The 55 kg head of a dynamometer hangs on a horizontal pivot in an aluminium leg. A hand nut locks it. Should that nut be off, something must still keep the head on the leg.

- The pivot's end face is 60 mm across and stands 3 mm proud of the leg when locked. It has six M4 threads on a radius of 23.5 mm and an M16 stud in its middle.
- On release the pivot moves 3 mm inward; this part then lands on the leg and ends the movement.
- The leg's bore is 68 mm across at its face.
- A cover leaves a space 76 mm across and 4.5 mm deep over the pivot's end.
- The nut's neck carries a washer 30 mm across, which turns partly within this part's thickness.
- Allow for an axial pull equal to the head's weight, 540 N. Yearly need: 300.

The space is flat and round, so the part is a ring from 4 mm S355 plate, laser-cut, then drilled and countersunk. Turning it would add nothing, because no diameter is a fit.

The outside is 74 mm. It overlaps the 68 mm mouth of the bore by 3 mm all round and clears the cover by 1 mm. That rim has 669 mm², so the head's 540 N presses on the aluminium with about 0.8 MPa. The 33 mm bore lets the nut's 30 mm washer turn freely.

Six countersunk M4 screws lie flush, since only 0.5 mm remains above the ring. Their countersinks are 2.2 mm deep and leave solid plate under the heads. How hard a hand can drive the ring against the leg with the nut is still to be tested. The ring is tumbled and blackened.

CAD program (CadQuery, mm):

```python
"""Tilt collar. Keeps the head on the bracket, whatever the nut does, and ends the nut's travel after a turn and a half"""

import cadquery as cq

CLEAR = {3: 3.4, 4: 4.5, 5: 5.5, 6: 6.6, 8: 9, 10: 11, 12: 13.5}
COLLAR_D = 74
COLLAR_BORE = 33
COLLAR_T = 4
COLLAR_SCREW_R = 23.5

collar = cq.Workplane("XY").circle(COLLAR_D / 2).circle(COLLAR_BORE / 2).extrude(COLLAR_T)

# Seats for ISO 10642 screws.
result = (
    collar.faces(">Z")
    .workplane(origin=(0, 0, COLLAR_T))
    .polarArray(COLLAR_SCREW_R, 0, 360, 6)
    .cskHole(CLEAR[4], 2.24 * 4, 90)
)
```
